Every servo hinge in the robot's hips needs a bearing side opposite the driven one. Please design it.

Datum: hinge axis, x toward the joining ring, depth measured outward from the middle of the hinge, mm.
- A fixed steel pin, 4 in diameter, ends at depth 19 with a 0.4 chamfer. The servo housing round it ends at depth 16. The pin's other end touches the servo's case, which reaches 65 °C on a long walk.
- The ring is 4 thick, centred on x = 15.5. Its notch is 9.2 wide, with its floor at depth 16.3 and its mouth at 20. It has a 1.7 hole on the centre line for a 2 mm screw.
- At the upright hinges, which turn 45° each way, a body plate lies at the same depth from 16 behind the axis.

Side load on the pin is 5 N in walking and 17 N at stall, at up to 460°/s. The driven side takes all load along the axis. The pin must be removable for repair. Dry rooms, some dust. We need 240 a year.

A bearing that sees 5 N and short swings can be plain plastic. The pin enters 2.7 mm, but the bore's lead-in takes 0.3 mm of that and the pin's chamfer 0.4 mm, so 2.0 mm bears. At stall the pin presses with 17 / (4 × 2.0) = 2.1 MPa, which cool PLA carries without a bush.

On a long walk the bore is not cool. The pin brings in heat from the servo's case at 65 °C, and PLA softens from about 55 °C, so a PLA bore can wear oval. The cheek is therefore printed in ABS, which bears 80 °C and needs no bush either.

The cheek is printed on its outer face with the bore up. The bore is then reamed to 4.1 mm and greased with silicone grease, as mineral grease can crack ABS. It is 2.75 mm deep in a 3.7 mm cheek, so the pin's end stays just clear of the floor and does not rub. A 2.4 mm hole runs on to the outside, to push the pin out by.

The inner face is at 16.3 mm, 0.3 mm clear of the housing. The shank is 14 mm wide. Two notches, each 2.5 mm deep and 4.2 mm long, leave a 9 mm neck that laps into the ring. This lap takes the bending, and one screw through a clearance hole keeps it together. The nose ends 5 mm behind the axis with rounded corners, far from the body plate at any angle.

CAD program (build123d, mm):

```python
"""Idle cheek, printed in ABS, as the pin brings in the servo's heat. The origin is the middle of the hinge, and depth runs toward -z."""

import math
from build123d import *

COXA = 31
FIT = 0.1
RELIEF_D = 1
CLEAR_D = 2.2
PUSH_OUT_D = 2.4
PIN_BORE_D, PIN_BORE_DEPTH, PIN_LEAD_IN, DRILL_POINT = 4.1, 2.75, 0.3, 118  # reamed, and greased with silicone grease; its floor stays clear of the pin
YOKE_OUT, CHEEK_T = 20, 3.7
YOKE_IN = YOKE_OUT - CHEEK_T
CROSS_X = COXA / 2
CROSS_T = 4
CHEEK_W = 14
CHEEK_NECK = 9
CHEEK_TAIL = 20
IDLE_NOSE = 5
IDLE_NOSE_R = 4.5
BOTH = (1, -1)
UPWARD = (Align.CENTER, Align.CENTER, Align.MIN)


def outline(points, mode=Mode.ADD):
    """A polygon in the open sketch, whichever way round its points run."""
    area = sum(a[0] * b[1] - a[1] * b[0] for a, b in zip(points, points[1:] + points[:1]))
    return Polygon(*(points if area > 0 else points[::-1]), align=None, mode=mode)


def from_half(half):
    return half + [(x, -y) for x, y in half[::-1] if y]


def mortise(x, y, length, width):
    """A square-cornered opening in the open sketch, with a relief at each corner."""
    with Locations((x, y)):
        Rectangle(length, width, mode=Mode.SUBTRACT)
        with GridLocations(length - RELIEF_D / 2, width - RELIEF_D / 2, 2, 2):
            Circle(RELIEF_D / 2, mode=Mode.SUBTRACT)


def pin_seat():
    """In an idle cheek: the bore that the pivot pin runs in, and a hole to push it out by."""
    r, floor = PIN_BORE_D / 2, -YOKE_IN - PIN_BORE_DEPTH
    point = r / math.tan(math.radians(DRILL_POINT / 2))
    with Locations((0, 0, -YOKE_IN)):
        CounterSinkHole(r, r + PIN_LEAD_IN, PIN_BORE_DEPTH, 90)
        Hole(PUSH_OUT_D / 2)
    with Locations((0, 0, floor - point)):
        Cone(0, r, point, align=UPWARD, mode=Mode.SUBTRACT)


def cheek_tail(start):
    """In the open sketch: a cheek's shank, notched on both edges for the cross piece."""
    outline(from_half([(start, CHEEK_W / 2), (CHEEK_TAIL, CHEEK_W / 2)]))
    for side in BOTH:
        mortise(CROSS_X, side * CHEEK_W / 2, CROSS_T + 2 * FIT, CHEEK_W - CHEEK_NECK)


with BuildPart() as cheek:
    with BuildSketch(Plane.XY.offset(-YOKE_OUT)) as plan:
        cheek_tail(-IDLE_NOSE)
        fillet(plan.vertices().group_by(Axis.X)[0], IDLE_NOSE_R)
    extrude(amount=CHEEK_T)
    pin_seat()
    with Locations((CROSS_X, 0, -YOKE_IN)):
        Hole(CLEAR_D / 2)

result = cheek.part
```
